- Job: the outer body of a planetary gearhead. It gives two gear stages their fixed internal teeth and carries the reaction to the mounting flange.
- Datum: the rear edge, forward positive.
- Middle planets: three, module 0.5, 27 teeth, 20 degrees, on 11.25 mm radius, from 18.2 to 25.2 mm.
- Output planets: three, same module, 24 teeth, on 12 mm radius, from 30.85 to 40.85 mm.
- A separate first-stage ring, 39.05 mm outside, lies from 7.1 to 14.1 mm and needs a stop in front.
- The front flange, 39.09 mm outside, fills 46.7 to 60 mm; 12 N m must pass into it through this seat.
- The motor adapter's spigot, 38.97 mm, enters 7 mm from the rear. Four M3 countersunk screws enter it radially at 4 mm, equally spaced; their 5.5 mm heads may stand out by 0.3 mm at most.
- The outside must stay within 50 mm.
- Greased inside, dry room outside. 1,000 a year.

Both planet sets reach the same pitch circle: 11.25 + 6.75 and 12 + 6 mm both give 18 mm. One 72-tooth ring serves them, so a single broach runs through the 35 mm bore.

At 12 N m the output stage puts 9 N m on the ring, about 460 MPa on the flanks. 42CrMo4 tube, bought quenched and tempered, takes that without hardening, and a thin ring that sees no furnace stays round.

I turn the outside to 42 mm, which leaves 2.4 mm behind the tooth roots. Both ends are opened to 39 mm and ground; the shoulders at 14.1 and 46.7 mm stop the ring and the flange. The front seat has 0.09 mm of interference. With a rigid flange the wall would see 0.09 / 39 x 206,000 = 475 MPa; the flange gives by about a tenth of that, and the 420 MPa that remain rule out plain mild steel.

The 6 mm countersinks are 1.3 mm deep in a 1.5 mm wall, just enough to seat the M3 heads; their flat tops stand 0.2 mm out of the round body at two edges.

The part in FreeCAD (millimetres):

```python
"""Gear housing."""

import math
import FreeCAD as App
import Part
from FreeCAD import Vector

EDGE = 0.3  # usual broken edge and lead-in
LEAD_IN = 0.5  # chamfer of the outside front edge
M3_CLEAR = 3.4
GEARHEAD_D = 42
HOUSING_L = 60
HOUSING_REAR_EDGE = 0.15
HOUSING_BORE = 39  # H7 at both ends
RADIAL_SCREWS = 4
RADIAL_SCREW_X = 4
RADIAL_SINK_D = 6
STAGES = INPUT, MIDDLE, OUTPUT = (
    dict(module=0.4, ring=90, width=6, carrier_t=4),
    dict(module=0.5, ring=72, width=7, carrier_t=5),
    dict(module=0.5, ring=72, width=10, carrier_t=5),
)
PRESSURE_ANGLE = 20
BACKLASH = 0.02  # taken off each tooth's thickness
FLOAT = 0.05  # end play on each side of a planet
WASHER_T = 0.5
INPUT_RING_L = 7
COLLAR_L = 0.8
ADAPTER_SPIGOT_L = 7
station = ADAPTER_SPIGOT_L
for each in STAGES:
    planet_x = station + WASHER_T + FLOAT
    carrier_x = planet_x + each["width"] + FLOAT
    station = carrier_x + each["carrier_t"] + FLOAT
INPUT_RING_X = ADAPTER_SPIGOT_L + 2 * FLOAT
TEETH_X = INPUT_RING_X + INPUT_RING_L
FLANGE_X = carrier_x + OUTPUT["carrier_t"] + COLLAR_L  # carrier_x is now that of the output stage
Z = Vector(0, 0, 1)


def ring_bore(stage):
    return stage["module"] * (stage["ring"] - 2)


def polar(radius, degrees):
    return Vector(radius * math.cos(math.radians(degrees)), radius * math.sin(math.radians(degrees)), 0)


def spline(points):
    curve = Part.BSplineCurve()
    curve.interpolate(points)
    return curve.toShape()


def around(shape, count):
    """Copies of the shape, evenly spaced round the z axis."""
    return [shape.rotated(Vector(0, 0, 0), Z, k * 360 / count) for k in range(count)]


def flank(module, teeth, start, end, thicker, steps=4):
    """Points on the involute of the tooth that stands on +x, from one radius to another."""
    alpha = math.radians(PRESSURE_ANGLE)
    pitch = module * teeth / 2
    base = pitch * math.cos(alpha)
    at_base = (math.pi * module / 2 + thicker) / (2 * pitch) + math.tan(alpha) - alpha
    first, last = (math.sqrt(max((r / base) ** 2 - 1, 0)) for r in (start, end))
    rolls = [first + (last - first) * k / steps for k in range(steps + 1)]
    return [polar(base * math.hypot(1, t), math.degrees(at_base - t + math.atan(t))) for t in rolls]


def toothed(module, teeth, root, tip, thicker):
    """The faces of involute teeth, the first on +x."""
    side = flank(module, teeth, root, tip, thicker)
    other = [Vector(p.x, -p.y, 0) for p in side]
    foot = [p * ((root - module) / p.Length) for p in (side[0], other[0])]
    outline = [
        spline(other),
        Part.Arc(other[-1], Vector(tip, 0, 0), side[-1]).toShape(),
        spline(side),
    ]
    outline += Part.makePolygon([side[0], *foot, other[0]]).Edges
    return around(Part.Face(Part.Wire(outline)), teeth)


def inner_teeth(stage):
    """What the broach takes away; the bore gives the tips."""
    module, ring = stage["module"], stage["ring"]
    pitch = module * ring / 2
    return toothed(module, ring, pitch - 1.1 * module, pitch + 1.25 * module, BACKLASH)


# Half section of the housing: up the bore, then down the outside
outer = GEARHEAD_D / 2
inner = HOUSING_BORE / 2
tips = ring_bore(OUTPUT) / 2
section = [
    (inner + EDGE, 0),
    (inner, EDGE),
    (inner, TEETH_X),
    (tips, TEETH_X),
    (tips, FLANGE_X),
    (inner, FLANGE_X),
    (inner, HOUSING_L - EDGE),
    (inner + EDGE, HOUSING_L),
    (outer - LEAD_IN, HOUSING_L),
    (outer, HOUSING_L - LEAD_IN),
    (outer, HOUSING_REAR_EDGE),
    (outer - HOUSING_REAR_EDGE, 0),
]
points = [Vector(r, 0, z) for r, z in section]
housing = Part.Face(Part.makePolygon(points + points[:1])).revolve(Vector(0, 0, 0), Z, 360)

# ring of the middle and output stages
housing = housing.cut([tooth.extrude(Vector(0, 0, HOUSING_L)) for tooth in inner_teeth(OUTPUT)])

# Radial screws with 90 degree countersinks; the cone runs on past the outside
X = Vector(1, 0, 0)
depth = GEARHEAD_D - HOUSING_BORE
hole = Part.makeCylinder(M3_CLEAR / 2, depth, Vector(outer - depth, 0, RADIAL_SCREW_X), X)
sink_r = RADIAL_SINK_D / 2
sink = Part.makeCone(0, sink_r + 1, sink_r + 1, Vector(outer - sink_r, 0, RADIAL_SCREW_X), X)
housing = housing.cut(around(hole.fuse(sink), RADIAL_SCREWS))

result = housing
Part.show(result)
```
